Inside a drone's aileron, a lever's torque has to get from a thin plate into the aileron's tube, and this part does it. The tube is 10 mm across and its axis is the hinge. A film skin wraps round it, and its flat flanks meet 55 mm aft; between them there is 8.7 mm of height at 8 mm aft of the axis and 6.5 mm at 20 mm. The lever is a plate 1.5 mm thick, square to the axis, whose tab passes through both flanks from 8 to 20 mm aft. If the servo stalls, the lever brings 0.75 N m. Two go into each aircraft, so 120 a year, for use from -20 to 40 °C.

A 1.5 mm plate bonded only to film would tear out, so it needs a solid block round its tab, tied to the tube. I print it in PA12 powder: a small wedge with a hollow front and a slot, too few a year for a mould.

The block is 12 mm wide. Its front is a 10.1 mm bore that embraces 89° of the tube, which gives about 94 mm² of bond. At stall, 0.75 N m at 5 mm radius shears it with 1.6 MPa, even if the bond to the skin does nothing. Its flanks follow the skin and are bonded to it as well.

The slot is 1.8 mm wide and a little over 12 mm long and runs right through, so the plate can be pushed in from outside after the skin is on. The block ends 6 mm behind the tab.

The part in CadQuery (millimetres):

```python
"""Aileron horn rib."""

import math
import cadquery as cq

BOND = 0.1  # glue round ribs, spars and spigots
HORN_RIB = 12
HORN_T = 1.5
HORN_TAB = (3, 15)
AILERON = dict(chord=55, tube=(10, 8))


def flap_shape(surface):
    """Inside radius of the skin round the nose tube and its flanks' angle."""
    r, chord = surface["tube"][0] / 2 + BOND / 2, surface["chord"]
    return r, math.degrees(math.asin(r / math.hypot(chord, BOND)) - math.atan2(BOND, chord))


def flap_height(surface, grow, y):
    """Half the height between the flanks at y."""
    r, angle = flap_shape(surface)
    a = math.radians(angle)
    return (r + grow) / math.cos(a) - y * math.tan(a)


def horn_slot(surface):
    return [surface["tube"][0] / 2 + y for y in HORN_TAB]


surface = AILERON

(y0, y1), d = horn_slot(surface), surface["tube"][0]
front, back = 0.36 * d, y1 + 6
z_front, z_back = (flap_height(surface, -BOND / 2, y) for y in (front, back))

rib = (
    cq.Workplane("YZ")
    .polyline([(front, -z_front), (back, -z_back), (back, z_back), (front, z_front)])
    .close()
    .extrude(HORN_RIB / 2, both=True)
)
nose_tube = cq.Workplane("YZ").circle((d + BOND) / 2).extrude(HORN_RIB, both=True)
slot = cq.Workplane("XY", origin=(0, (y0 + y1) / 2, 0)).box(HORN_T + 3 * BOND, y1 - y0 + 4 * BOND, 2 * d)

result = rib.cut(nose_tube).cut(slot)
```
